A small loudspeaker lies face down in a round seat in the back shell of a toy robot. Design the piece that keeps it there without a rattle.

Taking the speaker's axis as datum:
- speaker 27 mm across, 5 mm deep, 4 g; the seat's rim is 2.5 mm high
- the back of its magnet is flat, 14 mm across
- two posts for 2.2 mm tapping screws stand 19.5 mm to either side and 3 mm above the axis; their ends are level with the magnet's back

Reckon with 100 g in a drop, so 4 N on the speaker. Indoor use, 100,000 a year.

Posts and magnet end at one level, so a flat bar would only touch the speaker, and any tolerance would let it rattle. The bar needs some preload of its own.

I make it a strip of ABS, 47 × 8 mm and 1.6 mm thick, with two 2.4 mm holes 39 mm apart. In its middle stands a 6 mm boss, 0.3 mm high. When the screws pull the ends down, the bar bends by that 0.3 mm. It then presses with 1.5 N if its ends hinge, and with about 6 N if they are held flat. The true value lies between, around the 4 N of the drop. If the speaker lifts for a moment, the seat's rim still holds it sideways.

The bar runs 3 mm above the speaker's axis, and the boss still lies wholly on the magnet: 3 + 3 = 6 mm, against a radius of 7. Injection moulding forms bar, holes and boss in one shot.

CAD program (build123d, mm):

```python
"""Speaker clamp. The origin lies midway between the screws, 3 mm above the speaker's axis, on the face away from the speaker; Z points to the magnet."""

from math import radians, tan
from build123d import *

SMALL = dict(d=2.2, head=4.2, high=1.8, pilot=1.76, post=4.2, clear=2.4, well=4.8)
LUG = 1.6
SPEAKER_SCREW_X = 19.5


def peg(at, d, z0, z1, draft=0):
    """A round peg of diameter d at z0; a positive draft narrows it toward z1."""
    place, end = Plane((*at, z0), z_dir=(0, 0, z1 - z0)), d - 2 * abs(z1 - z0) * tan(radians(draft))
    return Solid.make_cone(d / 2, end / 2, abs(z1 - z0), place) if draft else Solid.make_cylinder(d / 2, abs(z1 - z0), place)


with BuildPart() as clamp:
    with BuildSketch():
        SlotCenterToCenter(2 * SPEAKER_SCREW_X, 8)
        with GridLocations(2 * SPEAKER_SCREW_X, 0, 2, 1):
            Circle(SMALL["clear"] / 2, mode=Mode.SUBTRACT)
    extrude(amount=LUG)
    add(peg((0, 0), 6, LUG, LUG + 0.3))  # presses on the magnet

result = clamp.part
```
